The neck of a robot's screen head turns on this hollow spindle, and the head's cables run up inside it.

Datum: lower face of the lower bearing, z up.
- Two 40 x 62 x 12 ball bearings, at z 0 to 12 and 53 to 65. Their outer rings are pressed in a fixed housing.
- Drive pulley, 40 mm bore, from z = -27 to 0; it touches the lower inner ring. Its M5 set screw is at z = -9.
- Neck plate: underside at z = 84, 4 mm thick, centre hole 34.1 mm; countersunk M5 x 14 screws at (±38, ±18).
- A fixed cover with a 106 mm hole surrounds the spindle at z 78 to 81.
- Cables: one of 6 mm, one of 4, one of 2.5 and three of 1.8, with plugs up to 22 x 11.5 mm, latch included. They twist 170° each way.
- Torque 6 N m peak; sideways pull on the head 70 N, 234 mm above the upper bearing's middle.
- 100 a year.

Strength is no issue: 70 N x 234 mm bends a 40/30 mm tube with 16.4 N m, about 4 MPa. The cables set the bore. At 30 mm it passes the plugs one by one and leaves the bundle room to twist, with 5 mm of wall.

The spindle is turned from 6061, with both bearing seats cut in one chucking so that they run true. The head's overhang turns with the spindle, so the inner rings may slide: the seats are 39.99 mm. A 46 mm shoulder rests on the upper inner ring, and the pulley closes the stack from below. A 0.5 mm flat takes its set screw.

The top flange is 100 mm across, 3 mm clear of the cover all round. It is 11 mm thick because the M5 screws reach 10 mm into it. A 34 mm spigot, 3 mm high, centres the neck plate.

The bore's upper edge is rounded to 1 mm, because the cables can chafe on a sharp one where they bend into the neck. With the spigot's 0.5 mm outer chamfer, that leaves 0.5 mm of flat on its 2 mm wall. The lower edge has a 1 mm chamfer.

CAD program (CadQuery, mm):

```python
"""Pan sleeve. Here z is measured from the floor under the robot; the lower face of the lower bearing lies at z = 1153."""

import math

import cadquery as cq

FLAT = 0.5
BRIDGE_Z = 249
BUFFER_H = 25
SHEET = 2
DECK_Z = BRIDGE_Z + BUFFER_H
MAIN_DECK_T = 6
DECK_TOP = DECK_Z + MAIN_DECK_T
UPRIGHT_H = 435
SHELF_Z = DECK_TOP + UPRIGHT_H
SHELF_TOP = SHELF_Z + SHEET
TOP_Z = SHELF_TOP + UPRIGHT_H
PAN_Z0 = TOP_Z + 1
PAN_Z1 = 1218
SLEEVE_D, SLEEVE_BORE, SLEEVE_FLANGE, SLEEVE_Z = 40, 30, 100, (1126, 1226, 1237)
TABLE_SCREWS = [(x, y) for x in (-38, 38) for y in (-18, 18)]
PULLEY_SCREW_Z = 18
BEARINGS = {688: (8, 16, 5), 6000: (10, 26, 8), 6800: (10, 19, 5), 6900: (10, 22, 6), 6901: (12, 24, 6), 6908: (40, 62, 12)}
SEAT = 0.01
SLIP = 0.04
TIGHT_ON_SHAFT = (6000, 6900)  # only the ring that turns against the load is pressed, and the other slides; all bearings have C3 clearance
JOURNALS = {number: bore + (SEAT if number in TIGHT_ON_SHAFT else -SEAT) for number, (bore, _, _) in BEARINGS.items()}  # shafts, m5 or g6

(foot, neck, top), seat, hub, bore = SLEEVE_Z, JOURNALS[6908] / 2, (SLEEVE_D - SLIP) / 2, SLEEVE_BORE / 2

sleeve = (
    cq.Workplane("XZ")
    .moveTo(bore + 1, foot)
    .lineTo(hub - 0.8, foot)
    .lineTo(hub, foot + 0.8)
    .lineTo(hub, PAN_Z0)
    .lineTo(seat, PAN_Z0 + 1)
    .lineTo(seat, PAN_Z1)
    .lineTo(seat + 3, PAN_Z1)
    .lineTo(seat + 3, neck)
    .lineTo(SLEEVE_FLANGE / 2, neck)
    .lineTo(SLEEVE_FLANGE / 2, top)
    .lineTo(bore + 2, top)
    .lineTo(bore + 2, top + 2.5)
    .lineTo(bore + 1.5, top + 3)
    .lineTo(bore + 1, top + 3)
    .threePointArc((bore + 1 - math.sqrt(0.5), top + 2 + math.sqrt(0.5)), (bore, top + 2))  # rounded at the top, where the cables bend
    .lineTo(bore, foot + 1)
    .close()
    .revolve(360, (0, 0, 0), (0, 1, 0))
)

# flat for the pulley screw
flat = cq.Workplane("XY", origin=(SLEEVE_D / 2 - FLAT, 0, foot + PULLEY_SCREW_Z)).box(
    SLEEVE_D / 2 + FLAT, 2 * SLEEVE_D, 10, centered=(False, True, True)
)
sleeve = sleeve.cut(flat)

# table screws
screws = cq.Workplane("XY", origin=(0, 0, neck)).pushPoints(TABLE_SCREWS).circle(5 / 2).extrude(top - neck)
sleeve = sleeve.cut(screws)

result = sleeve
```
